Two idler gears in a robot's wrist each turn on a ball bearing, 17 by 40 by 12 mm. I need the fixed stub that carries the bearing.

Heights are from the wrist casting's machined face. The casting has a 17 mm bore, 8 mm deep, with an M8 thread going on below it. The bearing belongs between +6 and +18. Its inner ring is about 24 mm across at the shoulder; below it, from +3 to +6, the gear turns with a 35 mm bore. A washer under an M8 screw comes down on top, and must clamp the inner ring.

At peak torque, with the drive's losses, each of the idler's two meshes pushes with 890 N, both the same way. The stub runs in gear oil. Two per robot, 800 a year.

The two tooth forces add up to 1,780 N, and they act in the bearing's middle, 12 mm above the face: 21 N m. A 17 mm stub with a 9 mm hole sees 48 MPa from that, even without help from the screw's clamping. Plain C45, turned and bored in one piece, is enough.

A spigot 7 mm long centres it in the casting and stays 1 mm off the bore's floor, so the collar seats on the face. The collar is 6 mm high, which sets the bearing's height. At 23 mm across it touches only the inner ring and clears the gear by 6 mm all round.

The bearing's seat is 17.01 mm, for a light press. It ends at +17.8, so the washer meets the ring 0.2 mm before the stub and really clamps it.

The part in CadQuery (millimetres):

```python
"""Idler stub."""

import cadquery as cq

TIGHT = 0.02
CLEAR = {3: 3.4, 4: 4.5, 5: 5.5, 6: 6.6, 8: 9, 10: 11, 12: 13.5, 16: 17.5, 20: 22}

IDLER_BEARING = (17, 40, 12)

IDLER_STUB = (
    cq.Workplane("XY")
    .circle(23 / 2)
    .extrude(6)
    .faces("|Z")
    .edges()
    .chamfer(0.4)
    .faces("<Z")
    .workplane()
    .circle((IDLER_BEARING[0] - TIGHT) / 2)
    .extrude(7)
    .faces(">Z")
    .workplane()
    .circle((IDLER_BEARING[0] + 0.01) / 2)
    .extrude(17.8 - 6)
    .faces(">Z")
    .workplane()
    .hole(CLEAR[8])
    .faces("<Z or >Z")
    .edges()
    .chamfer(0.4)
)

result = IDLER_STUB
```
